- Closes the rod end of an electric cylinder, guides the rod and stops its carrier. Datum: the barrel's end face, z = 0, rod upward.
- Barrel: 52 mm square, 40 mm bore, register 41 mm wide and 4 mm deep, four M5 threads on a 38 mm square. Two keyways at ±y run from 20 to 24 mm radius.
- Rod: chromed to 25 mm f7, which is 24.96 to 24.98 mm. It needs a pressed bush, 25 × 28 × 20 mm, and a pressed wiper, 25 × 33 × 4.5 mm, outside it.
- A stop ring, 37 × 27 mm, is bonded on with its upper face at z = −19 mm. It passes up 2,730 N.
- Air must get in and out through an M5 breather, 4 mm long.
- Keep below z = 25 mm, because the yoke on the rod comes down to about 30 mm when it overruns.
- 60 a year.

The stop ring has to hang 19 mm inside the barrel and the bush is 20 mm long, so one nose does both jobs. It is 39 mm across, reaches to z = −19 mm and holds the bush along its whole length.

Above the bush a 2.5 mm lip with a 26 mm bore keeps it apart from the wiper, whose seat is open to the top. Together they need a plate only 8 mm thick.

I mill it from 6061-T6. The 41 mm spigot and the bush's seat are cut in one set-up, since they put the rod on the barrel's axis.

The stop's force goes into four M5 screws, 683 N each. Their counterbores leave 2.5 mm under the heads, which gives 10 MPa in shear.

The breather sits at 21.9 mm radius, over a keyway. There its 2.5 mm passage just misses the spigot and opens straight into the barrel.

The model, in build123d:

```python
"""Front cap."""

from build123d import *

STROKE = 200
TRIP_PAST = 3  # from each end of the stroke to where its limit switch trips
OVERRUN_DOWN, OVERRUN_UP = 8, 6  # from there on to the buffer, which stops the magnet before it has left the switch
CORE = {3: 2.5, 4: 3.3, 5: 4.2, 6: 5, 8: 6.8}
CLEAR = {3: 3.4, 4: 4.5, 5: 5.5, 8: 9}
CBORE_D, CBORE_DEEP = 9.5, 5.5  # for M5 cap screws
LEAD_IN = 0.5
SPIGOT_PLAY = 0.04
FOOT_YOKE_H = 88
BOX_H = 38
LID_T = 9
BARREL_W, BARREL_L, BARREL_R = 52, 355, 4
PORT_SQ = 38
CAP_REGISTER_D = 41
HOUSING_H = 30
HOUSING_SPIGOT_HIGH = 3
CAP_T, CAP_EDGE = 8, 1
CAP_PILOT_H, CAP_NOSE_D = 3, 39
BUSH_OD = 28
CAP_LIP_D, CAP_LIP_T, WIPER_OD, WIPER_W = 26, 2.5, 33, 4.5
VENT_AT = (0, 21.9)
VENT_D = 2.5
VENT_THREAD = 5.4
VENT_DRILLED = 6.8
BUFFER_T = 14
NUT_L = 45
CARRIER_L = 40
Z_BOX = FOOT_YOKE_H + LID_T
Z_ROOF = Z_BOX + BOX_H
Z_BARREL = Z_ROOF + HOUSING_H
Z_CAP = Z_BARREL + BARREL_L
Z_BUFFER = Z_BARREL + HOUSING_SPIGOT_HIGH
Z_NUT = Z_BUFFER + BUFFER_T + OVERRUN_DOWN + TRIP_PAST
Z_CARRIER = Z_NUT + NUT_L
Z_UPPER_BUFFER = Z_CARRIER + CARRIER_L + STROKE + TRIP_PAST + OVERRUN_UP
CAP_NOSE_L = Z_CAP - Z_UPPER_BUFFER - BUFFER_T
BUSH_TOP = CAP_T - WIPER_W - CAP_LIP_T
UP = (Align.CENTER, Align.CENTER, Align.MIN)
DOWN = (Align.CENTER, Align.CENTER, Align.MAX)


def corners(length, width, x=0):
    return [(x + i * length / 2, j * width / 2) for i, j in ((-1, -1), (1, -1), (1, 1), (-1, 1))]


PORTS = corners(PORT_SQ, PORT_SQ)


def sunk(diameter, depth):
    """A flat-bottomed hole, down from the current locations."""
    Cylinder(diameter / 2, depth, align=DOWN, mode=Mode.SUBTRACT)


def mouth(diameter):
    """The lead-in of a bore, down from the current locations."""
    Cone(diameter / 2, diameter / 2 + LEAD_IN, LEAD_IN, align=DOWN, mode=Mode.SUBTRACT)


def tapped(size, thread, drilled):
    sunk(size, thread)
    sunk(CORE[size], drilled)


def spigot(diameter, height):
    """A pilot with its lead-in, up from the current location."""
    radius = (diameter - SPIGOT_PLAY) / 2
    Cylinder(radius, height - LEAD_IN, align=UP)
    with Locations((0, 0, height)):
        Cone(radius, radius - LEAD_IN, LEAD_IN, align=DOWN)


def underside(z=0):
    return Location((0, 0, z), (180, 0, 0))


def barrel_plan():
    with BuildSketch() as plan:
        RectangleRounded(BARREL_W, BARREL_W, BARREL_R)
    return plan.sketch


with BuildPart() as cap:
    extrude(barrel_plan(), amount=CAP_T)
    chamfer(cap.edges().group_by(Axis.Z)[-1], CAP_EDGE)
    with Locations(underside()):
        Cylinder((CAP_REGISTER_D - SPIGOT_PLAY) / 2, CAP_PILOT_H, align=UP)
        spigot(CAP_NOSE_D, CAP_NOSE_L)
    with Locations(underside(-CAP_NOSE_L)):
        sunk(BUSH_OD, CAP_NOSE_L + BUSH_TOP)
        mouth(BUSH_OD)
    with Locations((0, 0, CAP_T)):
        CounterBoreHole(CAP_LIP_D / 2, WIPER_OD / 2, WIPER_W)
        mouth(WIPER_OD)
        with Locations(*PORTS):
            CounterBoreHole(CLEAR[5] / 2, CBORE_D / 2, CBORE_DEEP)
        with Locations(VENT_AT):
            tapped(5, VENT_THREAD, VENT_DRILLED)
            sunk(VENT_D, CAP_T)

result = cap.part
```
